An instructor's cabin with a welded aluminium frame stands on a moving deck. This member is the foot of one side, and it is how that side is held down.

Positions are from the middle of its length and from the frame's outer face, which a 2.5 mm skin covers later.

- Cabin side: 2,200 mm long.
- Three upright posts, 50 × 50 mm, are welded on top at −1,075, 0 and +1,075 mm, flush with the outer face.
- The sills of the cabin's two ends, flat bars of 110 × 10 mm on the deck, butt against this member 110 mm in from the outer face, over its last 110 mm at each end, and are welded to it.
- Deck: 12 mm aluminium plate that can be tapped M8. Nothing can be reached from below.
- The cabin shell weighs about 350 kg, with its centre 1.2 m up. The opposite side is held 3.45 m away. Sideways it feels up to 8.4 m/s², tilt included.
- The frame is lowered into place complete, so the screws go in from above.
- 24 a year.

The uplift on one side is 350 × 8.4 × 1.2 / 3.45 = 1.0 kN, before the cabin's own weight is counted. Six M8 screws carry that easily, so welding and access set the shape.

A flat bar of 6061-T6, 110 × 10 mm, is sawn to 2,200 mm and drilled in a jig. It welds to the aluminium posts.

The screws lie 85 mm from the outer face. That is 35 mm inside the posts, which leaves 28 mm beside an M8 head for a key. They sit at ±150, ±500 and ±900 mm, clear of all three posts.

With 10 mm of bar, an M8 × 20 screw has 10 mm of thread in the 12 mm deck. The holes are 10 mm, so a welded frame that is a millimetre out still goes on.

CAD program (CadQuery, mm):

```python
"""Side sill. It is drawn along z from one end: the middle of its length is at z = 1100, its outer face at x = 55 and its top at y = 5."""

import cadquery as cq

CABIN_FRONT = 200
CABIN_REAR = 2400
SILL_W, SILL_H = 110, 10
SILL_SCREW = 85
SIDE_SILL_SCREWS = (-900, -500, -150, 150, 500, 900)

length = CABIN_REAR - CABIN_FRONT

sill = (
    cq.Workplane("XY")
    .box(SILL_W, SILL_H, length, centered=(True, True, False))
    .copyWorkplane(cq.Workplane("ZX", origin=(0, SILL_H / 2, 0)))
    .pushPoints([(length / 2 + x, SILL_W / 2 - SILL_SCREW) for x in SIDE_SILL_SCREWS])
    .hole(10)
)

result = sill
```
